Where a servo's flat three-wire lead, 4.1 × 1.3 mm, leaves the plastic case, this part closes the opening, keeps the lead from kinking and passes a 20 N tug to the case. Measured from the wall's outer face and the lead's centre line, the notch is 6.2 mm wide and 3.8 mm high, the wall is up to 1.1 mm thick, two lugs inside stand 7.8 mm apart, and 10 mm is free outside; a cover closes the notch from below once the part is in. Expect grease, damp air and up to 50 °C, at 50,000 servos a year with one lead each.

The part must seal, grip and bend, so I mould it in rubber, NBR because of the grease.

The neck is 6.6 × 4.2 mm, 0.4 mm larger than the notch each way, so closing the cover squeezes it tight. It is 1.15 mm long to span the wall.

An inner flange of 7.4 × 5 mm, 1 mm thick, takes the tug. It overlaps the notch by 0.6 mm a side and still passes between the lugs. An outer collar of 8 × 4.6 mm covers the gap from outside and stops the part being pushed in.

The lead's slot is 3.8 × 0.9 mm, so it squeezes the lead by 0.4 mm in thickness along the full 7.85 mm. The lead is also bonded in it, to carry the tug.

Outside, a nose 4.5 mm long tapers from 7 × 3.8 to 5.9 × 3.1 mm. It grows softer toward its tip and spreads the lead's bend. It ends 5.7 mm from the wall.

The part in CadQuery (millimetres):

```python
"""Strain relief. Origin where the lead passes the case's outer face; the lead runs along Y."""

import cadquery as cq

WALL = 1
FIT = 0.05
COVER_INSET = 0.1
COLLAR, NOSE_ROOT, NOSE_TIP = (8, 4.6), (7, 3.8), (5.9, 3.1)
COLLAR_T, NOSE_L, RELIEF_CORNER_R = 1.2, 4.5, 0.5
NECK, FLANGE, FLANGE_T = (6.2, 3.8), (7.4, 5), 1
NECK_SQUEEZE, LEAD_SLOT = 0.4, (3.8, 0.9)  # the notch squeezes the neck, and the slot the lead, which is bonded in it


def rounded_rect(size):
    return cq.Sketch().rect(*size).vertices().fillet(RELIEF_CORNER_R).reset()


def block(size, y, thickness):
    return cq.Workplane("XZ", origin=(0, y, 0)).placeSketch(rounded_rect(size)).extrude(thickness)


neck, neck_l = [size + NECK_SQUEEZE for size in NECK], WALL + COVER_INSET + FIT
nose = (
    cq.Workplane("XZ", origin=(0, COLLAR_T, 0))
    .placeSketch(
        rounded_rect(NOSE_ROOT),
        rounded_rect(NOSE_TIP).moved(cq.Location(cq.Vector(0, 0, -NOSE_L))),
    )
    .loft(ruled=True)
)
lead_slot = cq.Workplane("XZ").slot2D(*LEAD_SLOT).extrude(COLLAR_T + NOSE_L, both=True)

result = (
    block(FLANGE, -neck_l, FLANGE_T)
    .union(block(neck, 0, neck_l))
    .union(block(COLLAR, COLLAR_T, COLLAR_T))
    .union(nose)
    .cut(lead_slot)
)
```
